At each end of a gripper's guide block we need something that stops the jaws at full stroke and keeps the roller cages in.

Seen from the end, with Y from the tool axis and Z from the inner rollers' centres, everything is symmetrical about Y 0. The block's solid end face starts at Z 9 and has M2 threads at Y ±4.2, Z 11.8. The racks to be stopped fill Y 2.65 to 3.8, Z 2 to 8.6. The slides must pass: Y 3.8 to 7.8 at Z 2 to 8.6, and Y 7.3 to 11.2 below Z 5. The cages to be held are 3.8 mm square, centred at Y 5.3, Z 0 and Y 9.8, Z 7.

A rack strikes with up to 200 N. From the block's face outwards there are 3.3 mm to the housing wall, and the slides' ends travel through that gap. A ledge of the housing closes it at Z 16. Two per gripper, 800 a year.

All the stopping surfaces lie in one plane, so a flat plate does it. I laser-cut it from 1.5 mm hard 301 strip; the screw holes are then drilled and countersunk, so no head stands out.

The outline follows what must pass and what must not. A middle leg, 7 mm wide, stands in front of both racks and leaves the slides 0.3 mm. Its foot widens to 13.8 mm and covers the inner cages. Two wings, reaching to 11 mm from the middle, cover the outer cages and leave the slides 0.4 mm.

The leg is held above Z 9 and struck at about Z 5.3, so it bends: 200 × 3.7 = 740 N mm on a section of 7 × 1.5²/6 = 2.6 mm³, or 280 MPa. The rack meets only the leg's edge, about 3.1 mm off the middle, so it also twists the leg: 200 × 3.1 = 620 N mm, or 140 MPa in shear. Together that counts as √(280² + 3 × 140²) = 370 MPa. Soft stainless sheet yields at 200 to 250 MPa and would stay bent. Hard strip stays well below its own yield point, which is why I use spring steel.

The part in FreeCAD (millimetres):

```python
"""End stop. Its middle leg stops the racks, its foot and wings the four cages; the slides pass through the gaps.
The plate is drawn lying down: X and Y here are the brief's Y and Z, and Z counts outwards from the block's end face."""

import FreeCAD as App
import Part
from FreeCAD import Vector

SEAT_H = 22
ROLLER_D = 4
INNER_ROW_Y, OUTER_ROW_Y, OUTER_ROW_Z = 5.3, 9.8, 7
RACE_GAP = 0.4
SLIDE_IN = 3.8
RAIL_BOTTOM = -4.5
RUN = 0.3
SHEET_T = 1.5
STOP_W = 22
STOP_SCREW_Y = 4.2
STOP_SCREW_Z = 11.8
CLEAR = {2: 2.4, 2.5: 2.9, 3: 3.4, 6: 6.6}
SUNK_HEAD = 2.24  # ISO 10642, times the thread
RACE_H = SHEET_T - RAIL_BOTTOM
BASE_TOP = SEAT_H - RACE_H
ROLLER_R = ROLLER_D / 2
INNER_FLANK, INNER_TREAD = INNER_ROW_Y + ROLLER_R, ROLLER_R
OUTER_FLANK, OUTER_TREAD = OUTER_ROW_Y - ROLLER_R, OUTER_ROW_Z - ROLLER_R
BASE_TREAD = OUTER_ROW_Z + ROLLER_R
RAIL_EDGE, RAIL_TOP = INNER_FLANK - RACE_GAP, INNER_TREAD - RACE_GAP
BASE_BOTTOM = OUTER_TREAD + RACE_GAP
STOP_SCREWS = [(-STOP_SCREW_Y, STOP_SCREW_Z), (STOP_SCREW_Y, STOP_SCREW_Z)]
STOP_HALF = [(RAIL_EDGE, RACE_GAP - ROLLER_R), (RAIL_EDGE, RAIL_TOP), (SLIDE_IN - RUN, RAIL_TOP), (SLIDE_IN - RUN, BASE_TREAD),
             (OUTER_FLANK + RACE_GAP, BASE_TREAD), (OUTER_FLANK + RACE_GAP, BASE_BOTTOM), (STOP_W / 2, BASE_BOTTOM), (STOP_W / 2, BASE_TOP - 0.5)]

outline = STOP_HALF + [(-x, y) for x, y in reversed(STOP_HALF)]
blank = Part.Face(Part.makePolygon([Vector(x, y, 0) for x, y in outline + outline[:1]]))
part = blank.extrude(Vector(0, 0, SHEET_T))
part = part.makeFillet(0.6, [e for e in part.Edges if e.BoundBox.ZLength > SHEET_T / 2])

head_r = 2 * SUNK_HEAD / 2
for x, y in STOP_SCREWS:
    part = part.cut(Part.makeCylinder(CLEAR[2] / 2, SHEET_T + 2, Vector(x, y, -1)))
    # 90 degree countersink: as deep as its radius
    part = part.cut(Part.makeCone(0, head_r, head_r, Vector(x, y, SHEET_T - head_r)))

result = part
Part.show(result)
```
